What closes the gear cavity at the back of our lathe chuck, and keeps the scroll ring from floating backward? That is this part. 3,000 a year. Depths (mm) from the chuck's front face.

- Hub: 69.96 across, 45 bore, end face at 52. Three tapped M5 holes on circle 58 at 15°, 135° and 255°, threaded 13 deep; button-head screws 16 long, heads 9.5 × 2.75.
- Cavity: 127 across. The back plate's spigot may reach depth 60.
- Scroll: rear face at 31.5, bore 70, gear teeth from radius 42 outward. Stop it after 0.08 of float.
- Two pinions at 45° and 225°, axes at depth 42: a 12.96 shaft out to radius 42, then a gear up to 28 across.

Bar of 40 mm passes through the middle. The scroll is driven forward, so the load here is only its weight and knocks. It must hold grease in and keep chips and coolant out.

The load is light and the shape is a stepped ring, so cast iron does: sand cast with stock, then turned, notched and drilled.

A flange of 126.6 mm closes the cavity with 0.2 mm of gap all round. It is 3.5 mm thick, between depths 56.3 and 59.8. That clears the pinion teeth by 0.3 mm in front and the spigot by 0.2 mm behind.

The middle seats on the hub's end at 52. From there a collar, 70.4 mm inside and 80 mm outside, reaches forward to 31.58 and leaves the scroll its 0.08 mm. Seat and collar end are faced together, because their distance sets that float. The collar stays 2 mm inside the gear teeth.

Two notches 16 mm wide let the collar pass over the pinion shafts with 1.5 mm to spare on each side.

The screw heads sink into seats 10 mm wide and 3.2 mm deep, below the rear face. The bore is 45 mm, as in the hub.

CAD program (CadQuery, mm):

```python
"""Back cover."""

from math import cos, radians, sin
import cadquery as cq

BORE = 45
EDGE = 0.5
CAVITY_D = 127
HUB_D = 70
HUB_END = 52
SCREW_CIRCLE = 58
REAR_ANGLES = (15, 135, 255)  # the cover screws miss the pinions
PINION_ANGLES = (45, 225)
PINION_DEPTH = 42
SCROLL_BACK = 10.5
SCROLL_FLOAT = 0.08
COVER_D, COVER_FRONT, COVER_BACK, COLLAR_D, COLLAR_BORE = CAVITY_D - 0.4, 56.3, 59.8, 80, HUB_D + 0.4
COLLAR_END = PINION_DEPTH - SCROLL_BACK + SCROLL_FLOAT
NOTCH_W, NOTCH_FLOOR, SCREW_CLEAR, SCREW_SEAT_D, SCREW_SEAT_DEPTH = 16, 50, 5.5, 10, 3.2


def polar(radius, angle):
    return radius * cos(radians(angle)), radius * sin(radians(angle))


SCREWS = [polar(SCREW_CIRCLE / 2, a) for a in REAR_ANGLES]


def turned(*outline):
    """A solid of revolution about z, from its (radius, z) corners."""
    return cq.Workplane("XZ").polyline(outline).close().revolve(360, (0, 0), (0, 1))


cover = turned((BORE / 2, -COVER_BACK), (COVER_D / 2 - EDGE, -COVER_BACK), (COVER_D / 2, EDGE - COVER_BACK), (COVER_D / 2, -COVER_FRONT),
               (COLLAR_D / 2, -COVER_FRONT), (COLLAR_D / 2, -COLLAR_END), (COLLAR_BORE / 2, -COLLAR_END),
               (COLLAR_BORE / 2, -HUB_END), (BORE / 2, -HUB_END))

# notches over the pinions' pilots
notches = (
    cq.Workplane("XY", origin=(0, 0, -NOTCH_FLOOR))
    .box(COVER_D, NOTCH_W, NOTCH_FLOOR, centered=(True, True, False))
    .rotate((0, 0, 0), (0, 0, 1), PINION_ANGLES[0])
)
cover = cover.cut(notches)

back = cq.Workplane("XY", origin=(0, 0, -COVER_BACK))
cover = cover.copyWorkplane(back).pushPoints(SCREWS).circle(SCREW_CLEAR / 2).cutBlind(COVER_BACK)
cover = cover.copyWorkplane(back).pushPoints(SCREWS).circle(SCREW_SEAT_D / 2).cutBlind(SCREW_SEAT_DEPTH)

result = cover
```
